A delivery robot's drive wheel hangs on a swing arm, and this part is the arm's pivot. Distances run along the pivot from the outer face of the bracket's outer ear.

- The bracket's ears lie at 0 to 3 mm and 47.6 to 50.6 mm, with reamed 12 mm holes.
- Between them the arm turns on two polymer bushes of 12 mm bore, through about 19 degrees in all.
- A frame plate at 55.3 to 58.3 mm has an upright slot 12.3 mm wide. The part must reach right through it, as the slot holds the wheel's toe.
- The slot's side presses on it with up to 300 N when the wheel drives hard.
- It goes in from the outer ear, must not work out, and must come out again for service.
- Indoor use, with damp floors at times.
- 6,000 a year.

A headed pin does this, turned from free-cutting steel bar in one chucking and zinc-plated against damp. The shank is 11.95 mm, which leaves 0.05 mm in the reamed holes. At 60 mm long it passes the frame plate by 1.7 mm, so the slot bears on the full diameter beyond the 0.6 mm chamfer that leads it in.

A 16 mm head stops it at the outer ear. The other end needs a stop that fits the 4.7 mm between ear and plate and comes off again, so I cut a groove for a standard E-clip, 9 mm in diameter and 1.15 mm wide. It starts at 51.1 mm, which gives 0.5 mm of end play.

The groove is the weakest section. The slot's 300 N acts 5.7 mm away from it: 1,710 N mm over 71.6 mm³ is 24 MPa, which is low for this steel.

The part in build123d (millimetres):

```python
"""Pivot pin."""

import math
from build123d import *

Z = Vector(0, 0, 1)
ON = (Align.CENTER, Align.CENTER, Align.MIN)
UNDER = (Align.CENTER, Align.CENTER, Align.MAX)
PIVOT_D = 12
PIVOT_SPAN = 50.6


def rod(at, way, d, length, draft=0):
    """A cylinder from a point along a way; with draft it grows, or shrinks if that is negative."""
    plane = Plane(at, z_dir=way)
    return Solid.make_cone(d / 2, d / 2 + length * math.tan(math.radians(draft)), length, plane) if draft else Solid.make_cylinder(d / 2, length, plane)


PIN_D, PIN_HEAD, PIN_L, PIN_GROOVE = PIVOT_D - 0.05, (16, 2.5), 60, (9, 1.15)  # the groove of DIN 6799
PIN_GRIP = PIVOT_SPAN + 0.5

with BuildPart() as pin:
    Cylinder(PIN_HEAD[0] / 2, PIN_HEAD[1], align=UNDER)
    Cylinder(PIN_D / 2, PIN_L, align=ON)
    chamfer(pin.edges().sort_by(Axis.Z)[-1], 0.6)
    groove = (0, 0, PIN_GRIP)
    add(rod(groove, Z, PIN_HEAD[0], PIN_GROOVE[1]) - rod(groove, Z, *PIN_GROOVE), mode=Mode.SUBTRACT)

result = pin.part
```
